- Bearing bracket for the float lever of a small level valve, inside a basin of disinfectant.
- The lever's hub is 23.2 mm long and 7 mm across. It turns on a 3 mm pin by 10° up and 14° down.
- Pin axis: 18 mm above the bracket's seat, level.
- Seat: a flat plastic pedestal, 24.6 mm along the pin and 26.6 mm across it, with holes for two 2.9 mm screws. They lie 12 mm apart, square to the pin and midway along it.
- The pin has a head at one end and a clip at the other, with 26.2 mm between them.
- Force on the pin: under 5 N.
- Always in mist, often splashed, never oiled.
- One in each machine, 1,000 machines a year.

Forces are tiny here, and corrosion decides. The bracket is 316 stainless sheet, 1 mm thick, passivated after tumbling.

A U with two bends gives both bearings from one blank. The inside width is 24 mm, so the 23.2 mm hub has 0.8 mm of end play, which leaves room for some deposit. Outside it measures 26 mm, which fits between the pin's head and clip with 0.2 mm left. It overhangs the pedestal by 0.7 mm on each side, but only with its bends, so the flat of the base is fully carried.

The arms are 23 mm high, 5 mm above the pin's axis, and as long as the base, 24 mm. The pin's holes are 3.2 mm. They are drilled in line after bending, because holes cut in the flat would carry the error of both bends and could bind the pin. Two 3.2 mm holes in the base take the screws. Between their heads and the hub about 11 mm stay free for the lever's swing.

The model, in build123d:

```python
"""Float fork."""

import math
from build123d import *

BASIN_Z = 582
VALVE_AT = (-68, -90)
SHORT_ARM = 8
PIVOT = (VALVE_AT[0] + SHORT_ARM, VALVE_AT[1], 640)
PEDESTAL_H, FORK_T, FORK_W, FORK_L, FORK_SCREW, PIN_D = 40, 1, 24, 24, 6, 3


def tan(degrees):
    return math.tan(math.radians(degrees))


def outline(points, plane=Plane.XY):
    """A sketch through the corners (u, v); a third number rounds that corner."""
    with BuildSketch(plane) as sketch:
        Polygon(*[p[:2] for p in points], align=None)
        for u, v, *radius in points:
            if radius:
                fillet(sketch.vertices().sort_by_distance((u, v, 0))[0], radius[0])
    return sketch.sketch


def mirrored(half):
    """The whole of a symmetric outline from its half at u >= 0."""
    return [*half, *[(-p[0], *p[1:]) for p in reversed(half) if p[0]]]


def spun(*points):
    """A solid of revolution about z through the corners (r, z)."""
    with BuildPart() as solid:
        revolve(outline(points, Plane.XZ), Axis.Z)
    return solid.part


def post(d, z0, z1, draft=0):
    """A round post, d across at z0, that narrows toward z1 by its draft."""
    return spun((0, z0), (d / 2, z0), (d / 2 - abs(z1 - z0) * tan(draft), z1), (0, z1))


def drilled(places, d, z0, z1):
    return [Pos(x, y) * post(d, z0, z1) for x, y in places]


FORK_PIN_Z = PIVOT[2] - BASIN_Z - PEDESTAL_H
FORK_H, FORK_HOLE = FORK_PIN_Z + 5, PIN_D + 0.2

t, w = FORK_T, FORK_W / 2
with BuildPart() as fork:
    extrude(outline(mirrored([(w + t, 0, 2 * t), (w + t, FORK_H), (w, FORK_H), (w, t, t)]), Plane.XZ), amount=FORK_L / 2, both=True)
    add(drilled([(0, -FORK_SCREW), (0, FORK_SCREW)], 3.2, 0, t), mode=Mode.SUBTRACT)
    with BuildSketch(Plane.YZ), Locations((0, FORK_PIN_Z)):
        Circle(FORK_HOLE / 2)
    extrude(amount=FORK_W, both=True, mode=Mode.SUBTRACT)

result = fork.part
```
